- A robot lifts boards and cartons by vacuum with two bars. This piece seals one bar against the goods.
- Bar's underside: flat, 780 × 120 mm. Datum: its middle.
- Vacuum comes through 30 holes of 1.5 mm: 15 along the bar, 50 mm apart, in two rows at ±32 mm.
- Goods: flat tops of 900 × 450 mm or more, with tape, seams and slight waves.
- Load: half of 120 kg, doubled for acceleration, so 1.2 kN per bar at 50 kPa, the least vacuum at which the robot lifts.
- Room: a feeler beside the bars reaches 51 mm below the bar's underside and must touch the goods well before the seal does. Keep the seal within 30 mm.
- It wears, and the customer's fitters replace it.
- Yearly need: 2,400.

Seams and waves decide the design. One large chamber would lose all its vacuum at the first leak, so each feed hole gets a cell of its own, and a seam empties only the cells that it crosses.

The pad is soft closed-cell foam, 18 mm thick, which can follow an uneven top and leaves the feeler 33 mm ahead of it. Cells are 36 mm square with 8 mm corners. That leaves walls of 14 mm along the bar, 28 between the rows and 10 at the long edges.

The 30 cells hold 30 × 1,241 mm² × 0.05 = 1.9 kN against the 1.2 asked, so a third may leak before the goods slip, as long as the bar keeps its 50 kPa.

A laser cuts the outline and cells without squashing the foam. The pad is glued to the bar, so a worn one can be peeled off.

The model, in FreeCAD:

```python
"""Foam pad. z = 0 is its face on the goods; the bar's underside, the brief's datum, lies at z = 18."""

import FreeCAD as App
import Part
from FreeCAD import Vector

BAR = (780, 120, 60)
FOAM = 18
SUCTION_HOLES = [(x, y) for x in range(-350, 351, 50) for y in (-32, 32)]
SUCTION_CELL = 36


def rounded_block(length, width, radius, x=0, y=0):
    """Block of the foam's thickness, centred on (x, y), with rounded upright edges."""
    block = Part.makeBox(length, width, FOAM, Vector(x - length / 2, y - width / 2, 0))
    upright = [e for e in block.Edges if abs(e.CenterOfMass.z - FOAM / 2) < 0.01]
    return block.makeFillet(radius, upright)


def make_foam_pad():
    pad = rounded_block(BAR[0], BAR[1], 5)
    cells = [rounded_block(SUCTION_CELL, SUCTION_CELL, 8, x, y) for x, y in SUCTION_HOLES]
    return pad.cut(cells)


result = make_foam_pad()
Part.show(result)
```
